Toggle latches hold down a drone's thin plastic canopy, and each pulls on a catch screwed to the outside of the canopy's wall. Design the piece that backs up one catch on the inside. The wall is 1.1 mm polycarbonate with a flat 21 mm wide at this spot. Two M3 screws come through it side by side, 10 mm apart, and take lock nuts 5.5 mm across flats. The latch can pull with 300 N along the wall, 5.7 mm off its surface, and the catch tips about an edge 8 mm from the screws. Rain and condensation reach the part. The yearly need is 600.

The catch tries to tip, so its screws pull their nuts outward against the wall with 300 × 5.7 / 8 = 210 N between them. Two bare nuts would press that into about 34 mm² of polycarbonate, or 6.2 MPa. A plate of 9 × 19 mm spreads it over some 150 mm², or 1.4 MPa, and still fits the 21 mm flat.

I cut it by laser from 1 mm stainless steel 304, which needs no coating against damp. One plate spans both screws, so it can't turn while the nuts are tightened. The holes are 3.4 mm, an easy fit for M3, and their centres are 4.5 mm from the nearest edges. The corners have a 2 mm radius so that they don't dig into the plastic.

The part in FreeCAD (millimetres):

```python
"""Catch backing."""

import FreeCAD as App
import Part
from FreeCAD import Vector

M3_CLEAR = 3.4
CATCH_HOLES = [(7, -5), (7, 5)]
CATCH_BACKING_T = 1
holes = CATCH_HOLES
d = M3_CLEAR
thickness = CATCH_BACKING_T

(x0, y0), (x1, y1) = holes
width = abs(x1 - x0) + 9
length = abs(y1 - y0) + 9
corner = Vector((x0 + x1 - width) / 2, (y0 + y1 - length) / 2, 0)

plate = Part.makeBox(width, length, thickness, corner)
upright = [
    e for e in plate.Edges
    if abs(e.Vertexes[0].Z - e.Vertexes[-1].Z) > thickness / 2
]
plate = plate.makeFillet(2, upright)
for x, y in holes:
    plate = plate.cut(Part.makeCylinder(d / 2, thickness, Vector(x, y, 0)))

result = plate
Part.show(result)
```
